Where a tool holder's drive shaft leaves its housing, a shaft seal keeps grease in and coolant out. This part carries the seal and closes the housing.

- Housing: thread M52 × 1.5, open at the top. A shoulder lies 12.5 mm below the housing's end, with a 47 mm bore beneath it. The thread stops 3 mm above the shoulder, at a relief 52.6 mm in diameter that runs down to it.
- Nothing may stand above the housing's end, which goes into the turret.
- Shaft: 28 mm, up to 6,000 rpm.
- Seal: 28 × 40 × 7 mm, pressed in. It must not be able to move outward.
- The top is exposed to coolant.
- The part must come out for a seal change with hand tools, from above, with the shaft in place.
- 200 a year.

The load is small, so C45 will do, turned from bar and blackened. The ring is 12 mm long: it screws down onto the shoulder and ends 0.5 mm below the housing's end.

The seal is pressed in from below, into a 40 mm bore, against a 4 mm lip. The lip keeps it from moving outward and shields it from above. The hole in the lip is 31 mm, which leaves 1.5 mm around the shaft. Chamfers of 1 mm lead the ring into its thread.

There is no room for a hexagon, so four 4 mm holes on a 43 mm circle take a pin spanner. They are 2.5 mm deep and do not break through to the seal. Sealant closes the thread.

The model, in CadQuery:

```python
"""Retaining ring. z = 0 is its top, 0.5 below the housing's end.

PILOT_H (the housing's end), RING_FLOOR (the shoulder) and RING_TOP are heights above the housing's mounting face.
"""

import cadquery as cq

EDGE = 0.5  # chamfer of the lip's hole, and width of the seal bore's lead-in
INPUT_SEAL = (28, 40, 7)
PILOT_H = 46
RING_D = 52
RING_FLOOR = 33.5
RING_TOP = PILOT_H - 0.5
RING_HOLE = 31
PIN_D = 4
PIN_CIRCLE = 43
PIN_DEEP = 2.5
RING_L, RING_LIP = RING_TOP - RING_FLOOR, 4


def drilled(d, depth):
    """A blind hole down from z = 0 that ends in the drill's point."""
    return (
        cq.Workplane("XZ")
        .polyline([(0, 0), (d / 2, 0), (d / 2, -depth), (0, -depth - 0.18 * d)])
        .close()
        .revolve(360, (0, 0, 0), (0, 1, 0))
    )


ring = (
    cq.Workplane("XZ")
    .polyline([
        (RING_HOLE / 2, -EDGE),
        (RING_HOLE / 2 + EDGE, 0),
        (RING_D / 2 - 1, 0),
        (RING_D / 2, -1),
        (RING_D / 2, 1 - RING_L),
        (RING_D / 2 - 1, -RING_L),
        (INPUT_SEAL[1] / 2 + EDGE, -RING_L),
        (INPUT_SEAL[1] / 2, 1 - RING_L),
        (INPUT_SEAL[1] / 2, -RING_LIP),
        (RING_HOLE / 2, -RING_LIP),
    ])
    .close()
    .revolve(360, (0, 0, 0), (0, 1, 0))
)

pin_hole = drilled(PIN_D, PIN_DEEP).val()
pin_holes = (
    cq.Workplane("XY")
    .polarArray(PIN_CIRCLE / 2, 0, 360, 4)
    .eachpoint(lambda loc: pin_hole.moved(loc))
)

result = ring.cut(pin_holes)
```
